Two of these go through the lid of each pressure cooker, one for the cooking pressure and one for safety. Heights are from the lid's top face.
- The lid is 1.5 mm thick, with a 14.2 mm hole and a flat round it. Steam is below.
- An M14 x 1.5 nut or cap, 7 mm or more high, clamps the body from above. A 16 x 1.5 mm O-ring seals under the lid.
- A poppet with a 90° cone closes on a round edge 6 mm across at height -9. Its head is 7.6 mm across and lifts 1.5 mm.
- The poppet goes in and out from above.
- Food skins and leaves must not be able to shut the inlet. No inlet hole may be under 3 mm.
- It must be held by a spanner while the nut is tightened.
- Salt, acid and steam, for years. 200,000 pieces a year.

Stainless 304 hexagon bar, 21 mm across flats, gives the spanner its grip with no extra cut. Thread, bore and seat are turned in one chucking, so poppet and seat share an axis.

The O-ring sits round a step of 16 mm diameter and 1.2 mm height. The step meets the lid metal to metal and leaves the ring squeezed by 0.3 mm, a fifth of its section, however hard the nut is pulled. A short land centres the body in the hole, and an undercut above it lets the thread run out.

Above the seat the bore is 10 mm, so steam has 33 mm² round the poppet's head, more than the seat's 28 mm². A 0.5 mm chamfer leads the poppet in.

The spout below is a strainer. Four 3 mm holes in its side and one in its end face five ways, so one leaf can't cover them all. Together they open 35 mm², again more than the seat.

The model, in OpenSCAD:

```openscad
// Valve body. Its spout is a strainer: five holes face five ways, so no skin or leaf shuts them all.

$fn = 96;
eps = 0.01;

LID_T = 1.5;
VALVE_THREAD = 14;
VALVE_TOP = 7;
VALVE_AF = 21;
VALVE_BORE = 10;
VALVE_LEAD = 0.5;
UNDERCUT_D = 12;
UNDERCUT_Z = -0.5;
UNDERCUT_W = 2.5;
STEP_D = 16;
STEP_H = 1.2;
HEX_H = 4;
SPOUT_D = 13;
SPOUT_Z = -17.5;
INLET_D = 3;
INLET_Z = -13.5;
SPOUT_BORE = 5.8;
SPOUT_FLOOR = -16;
SEAT_D = 6;
SEAT_Z = -9;
SEAT_L = 2;

under = -LID_T - STEP_H;

// From the top: thread, undercut, the land that centres it in the lid, and the O-ring's step.
function valve_outline() =
    let (r = VALVE_THREAD / 2, undercut = UNDERCUT_D / 2, thread_end = UNDERCUT_Z + UNDERCUT_W)
    [
        [undercut, VALVE_TOP], [r, VALVE_TOP - r + undercut], [r, thread_end], [undercut, thread_end],
        [undercut, UNDERCUT_Z], [r, UNDERCUT_Z], [r, -LID_T], [STEP_D / 2, -LID_T], [STEP_D / 2, under - eps]
    ];

module body() {
    rotate_extrude()
        polygon(concat(
            [[0, VALVE_TOP]],
            valve_outline(),
            [[SPOUT_D / 2, under - eps], [SPOUT_D / 2, SPOUT_Z + 0.6], [SPOUT_D / 2 - 0.6, SPOUT_Z], [0, SPOUT_Z]]
        ));
}

module hexagon() {
    translate([0, 0, under - HEX_H])
        cylinder(d = VALVE_AF / cos(30), h = HEX_H, $fn = 6);
}

module bores() {
    for (bore = [[VALVE_BORE, SEAT_Z], [SEAT_D, SEAT_Z - SEAT_L], [SPOUT_BORE, SPOUT_FLOOR], [INLET_D, SPOUT_Z - eps]])
        translate([0, 0, bore[1]])
            cylinder(d = bore[0], h = VALVE_TOP + eps - bore[1]);
    translate([0, 0, VALVE_TOP - VALVE_LEAD])
        cylinder(r1 = VALVE_BORE / 2, r2 = VALVE_BORE / 2 + VALVE_LEAD + eps, h = VALVE_LEAD + eps);
}

module inlets() {
    for (angle = [0, 90])
        translate([0, 0, INLET_Z])
            rotate([90, 0, angle])
                cylinder(d = INLET_D, h = 2 * SPOUT_D, center = true);
}

difference() {
    union() {
        body();
        hexagon();
    }
    bores();
    inlets();
}
```
